Between a robot's tool face and its vacuum gripper goes a spacer, about 1,000 a year. The tool face has a 25 mm bore, 6 mm deep, four M6 threads 10.5 mm deep on a 40 mm circle at 45 degrees, and a 6 mm pin standing out 6 mm at 20 mm from the centre. The gripper is held by four M6 screws from its far side, on 56 mm in the pin's direction by 44 mm across, which reach 12 mm into the spacer. The wrist bends 115 degrees either way about an axis 105 mm behind the tool face, and the gripper's back, with 5 mm screw heads out to 151 mm from its centre, must then clear a forearm 62 mm from its middle line to its edge. The joint carries up to 74 N m; the vacuum hose does not pass here.

The wrist's bend sets the length. With a 45 mm spacer the screw heads lie 145 mm from the bending axis. At 115 degrees they come to 145 × sin 115° − 151 × cos 65° = 68 mm from the forearm's middle line, about 6 mm clear.

Strength asks little: 74 N m on a solid 58 mm round is 4 MPa. So it is 6061-T6, light at the end of the arm, and turned from bar, which suits 1,000 a year on a CNC lathe with driven tools.

A 5 mm spigot centres it in the tool face, and a hole takes the pin. The four tool screws are sunk 14 mm from the gripper side, so M6 × 40 screws reach 9 mm into the threads. The gripper's screws lie wider, at 35.6 mm radius, so that end has a flange of 88 mm diameter and 12 mm thickness, tapped right through. The body behind it stays at 58 mm, which still leaves 3.5 mm outside the screw heads' recesses.

The part in CadQuery (millimetres):

```python
"""Gripper adapter."""

import cadquery as cq

LEAD_IN = 0.5
SLIP = 0.04
CLEAR = {3: 3.4, 4: 4.5, 5: 5.5, 6: 6.6, 8: 9, 10: 11, 12: 13.5, 16: 18}  # ISO 273
SINK = {3: 6.5, 4: 8, 5: 10, 6: 11}  # counterbores, DIN 974
DOWEL = 6
DOWEL_DEPTH = 7
TOOL_BORE = 25
TOOL_BOLTS = 40
TOOL_DOWEL = (20, 0)
ADAPTER_D, ADAPTER_LONG, ADAPTER_FLANGE, ADAPTER_BOLTS = 58, 45, 88, (44, 56)
ADAPTER_GRIP = 31
GRIPPER_CLOCK = -90

# body, flange and spigot
adapter = (
    cq.Workplane("XY")
    .circle(ADAPTER_D / 2)
    .extrude(ADAPTER_LONG - 12)
    .faces("<Z").edges().chamfer(LEAD_IN)
    .faces(">Z").workplane(origin=(0, 0, 0))
    .circle(ADAPTER_FLANGE / 2)
    .extrude(12)
    .faces(">Z").edges().chamfer(LEAD_IN)
    .faces("<Z").workplane(origin=(0, 0, 0))
    .circle((TOOL_BORE - SLIP) / 2)
    .extrude(5)
    .faces("<Z").edges().chamfer(LEAD_IN)
)

# dowel hole
adapter = adapter.cut(
    cq.Workplane("XY").moveTo(*TOOL_DOWEL).circle(DOWEL / 2).extrude(DOWEL_DEPTH)
)

# gripper bolts, then tool bolts
adapter = (
    adapter.faces(">Z").workplane(origin=(0, 0, 0))
    .transformed(rotate=(0, 0, GRIPPER_CLOCK))
    .rarray(*ADAPTER_BOLTS, 2, 2)
    .hole(6)
    .faces(">Z").workplane(origin=(0, 0, 0))
    .polarArray(TOOL_BOLTS / 2, 45, 360, 4)
    .cboreHole(CLEAR[6], SINK[6], ADAPTER_LONG - ADAPTER_GRIP)
)

result = adapter
```
